A sowing robot has to carry one seed at a time from its hopper to a chute. Design the turning part that does it.

It lies on a flat plate, in a round chamber 39.2 mm across and 3.8 mm high. A servo under the plate swings it 70 degrees out and back, in 0.35 s each way. Measured from the chamber's axis, seed arrives from above at 14 mm radius, and leaves through a 7 mm hole in the plate at the same radius, 70 degrees on. A soft wiper stands between the two. The seeds are round, 3 to 3.5 mm.

The servo's horn has a 7 mm hub and one arm, 12 mm to the middle of its round 4 mm tip and 1.5 mm thick. Its top is 2.5 mm above the plate, but may be 1 mm higher or lower. The servo stalls at 0.127 N m. Dust and 70 °C; 20 a year.

The horn's height can stray by 1 mm, while the gap over a seed must not. So the disc isn't fixed to the horn. It lies loose on the plate, and the horn turns it through a window of its own outline with 0.15 mm of play. A stalled servo then pushes with 127 / 12 = 11 N at the arm's tip.

The disc is 38 mm across and 3.2 mm thick, which leaves 0.6 mm all round and above. One cell sits at 14 mm radius, opposite the arm. At 3.2 mm deep it holds a single seed, which stands at most 0.3 mm proud. It narrows to 4.4 mm just below its mouth and widens to 5.2 mm at the plate, so a seed that has entered can fall out. The mouth is chamfered by 0.4 mm.

I print it in ASA on its top face, in 0.1 mm layers. The cell then widens upward and needs no support.

CAD program (FreeCAD, mm):

```python
"""Seed disc. It lies on the plate, and the horn turns it by a window, so the servo's height doesn't reach the gaps. The cell lies on -x, opposite the horn's arm."""

import math

import FreeCAD as App
import Part
from FreeCAD import Vector

LEAD_IN = 0.4
HORN_HUB_D = 7
HORN_ARM = 12
HORN_TIP_D = 4
POCKET_R = 14
POCKET_D, POCKET_FLARE_D = 4.4, 5.2  # a cell for one seed of 3 to 3.5, wider below, so that nothing wedges in it
SEED_DISC_D = 38
SEED_DISC_T = 3.2
HORN_PLAY = 0.15


def horn_outline(play=0.0):
    """The one-armed servo horn, pointing along x."""
    hub, tip = HORN_HUB_D / 2 + play, HORN_TIP_D / 2 + play
    # the arm's side runs from (0, side) to (HORN_ARM, tip) and leaves the hub's circle at (x, y)
    side = hub - 0.6
    slope = (tip - side) / HORN_ARM
    a, b, c = 1 + slope**2, side * slope, side**2 - hub**2
    x = (-b + math.sqrt(b**2 - a * c)) / a
    y = side + slope * x
    edges = [
        Part.LineSegment(Vector(x, -y, 0), Vector(HORN_ARM, -tip, 0)).toShape(),
        Part.Arc(Vector(HORN_ARM, -tip, 0), Vector(HORN_ARM + tip, 0, 0), Vector(HORN_ARM, tip, 0)).toShape(),
        Part.LineSegment(Vector(HORN_ARM, tip, 0), Vector(x, y, 0)).toShape(),
        Part.Arc(Vector(x, y, 0), Vector(-hub, 0, 0), Vector(x, -y, 0)).toShape(),
    ]
    return Part.Face(Part.Wire(edges))


disc = Part.makeCylinder(SEED_DISC_D / 2, SEED_DISC_T)
disc = disc.makeChamfer(LEAD_IN, [e for e in disc.Edges if e.CenterOfMass.z > SEED_DISC_T - 0.01])

pocket_neck = SEED_DISC_T - LEAD_IN
disc = disc.cut(Part.makeCone(POCKET_FLARE_D / 2, POCKET_D / 2, pocket_neck, Vector(-POCKET_R, 0, 0)))
disc = disc.cut(Part.makeCone(POCKET_D / 2, POCKET_D / 2 + LEAD_IN, LEAD_IN, Vector(-POCKET_R, 0, pocket_neck)))

disc = disc.cut(horn_outline(HORN_PLAY).extrude(Vector(0, 0, SEED_DISC_T)))
disc = disc.cut(Part.makeCone(HORN_HUB_D / 2 + HORN_PLAY + LEAD_IN, HORN_HUB_D / 2, LEAD_IN + HORN_PLAY))

result = disc.removeSplitter()
Part.show(result)
```
